A parked humanoid robot hangs on a wheeled stand, and we need the upright between the stand's deck and the saddle that holds the robot. 1,000 a year.

Datum: the upright's axis, at the top face of the lower flange. That flange is a steel disc 96 across and 7.94 thick, with four M6 cap screws (heads 10 across) on a 76 circle. The upper flange is a steel disc 64 across; its underside is at 818.6. Two M8 screws come down through it at 13 either side of the axis, and may stand 2 mm out below.

The robot weighs 69 kg, and its centre of mass lies up to 145 mm ahead of the axis. On a ramp of 1 in 12 the tilt adds about 50 N m at the foot. The stand is used indoors, gets knocked, and is always in view.

The weight bends the upright with 69 x 9.81 x 0.145 = 98 N m. The ramp brings that to about 150 N m at the foot.

A round tube suits this, since the ramp may tilt it any way. I take S235 tube, 50.8 across with a 2 mm wall, sawn square to 818.6. Its section modulus is 3,600 mm³, so the stress is 42 MPa, far below the steel's 235. S235 also welds readily to both flanges.

The flanges set the diameter. Outside, 6.6 mm of the upper disc is left for a weld, and 7.6 mm stays free between the tube and the lower screw heads. Inside, the 46.8 bore clears the tips of the M8 screws, which reach 17 from the axis.

The piece has no holes or bends, so one saw cut at each end makes it ready to weld. Bare S235 rusts, even indoors, so the upright is painted once both flanges are welded on.

The part in build123d (millimetres):

```python
"""Post."""

import math
from build123d import *

DECK_TOP = 70
ANKLE_HEIGHT = 75
SHIN = 375
THIGH = 375
YAW_DROP = 54  # roll axis to the yaw drive's output face
PITCH_DROP = 82  # that face to the pitch axis
LEG_OUT = 17.5  # yaw axis to the leg's middle plane
HIP_IN = 3.7
HIP_FORWARD = 4.5
KNEE_BENT = 13.5


def sin(degrees):
    return math.sin(math.radians(degrees))


def cos(degrees):
    return math.cos(math.radians(degrees))


def figure(*corners):
    """A flat outline through corners (u, v) or (u, v, radius)."""
    if sum(a[0] * b[1] - a[1] * b[0] for a, b in zip(corners, corners[1:] + corners[:1])) < 0:
        corners = corners[::-1]
    points, turns = [Vector(*c[:2]) for c in corners], []
    for k, (corner, p) in enumerate(zip(corners, points)):
        a, b = (points[k - 1] - p).normalized(), (points[(k + 1) % len(points)] - p).normalized()
        radius, half = sum(corner[2:]), math.acos(a.dot(b)) / 2
        reach = radius / math.tan(half)
        turns.append((p + a * reach, p + (a + b).normalized() * radius * (1 / math.sin(half) - 1), p + b * reach))
    edges = []
    for (start, middle, end), following in zip(turns, turns[1:] + turns[:1]):
        if (end - start).length > 1e-6:
            edges.append(Edge.make_three_point_arc(start, middle, end))
        if (following[0] - end).length > 1e-6:
            edges.append(Edge.make_line(end, following[0]))
    return Face(Wire(edges))


def spin(*corners, mode=Mode.ADD):
    """Revolves an outline (radius, z) about Z."""
    revolve(Plane.XZ * figure(*corners), Axis.Z, mode=mode)


def ring(bore, d, z0, z1, mode=Mode.ADD):
    spin((bore / 2, z0), (d / 2, z0), (d / 2, z1), (bore / 2, z1), mode=mode)


STAND_THICK = 7.94
POST_D = 50.8
POST_WALL = 2
SADDLE_FOOT = -120
SHIN_LEAN = KNEE_BENT - HIP_FORWARD
HIP_Z = DECK_TOP + ANKLE_HEIGHT + (YAW_DROP + PITCH_DROP + THIGH * cos(HIP_FORWARD) + SHIN * cos(SHIN_LEAN)) * cos(HIP_IN) + LEG_OUT * sin(HIP_IN)
POST_LENGTH = HIP_Z + SADDLE_FOOT - DECK_TOP - 2 * STAND_THICK

with BuildPart() as post:
    ring(POST_D - 2 * POST_WALL, POST_D, 0, POST_LENGTH)

result = post.part
```
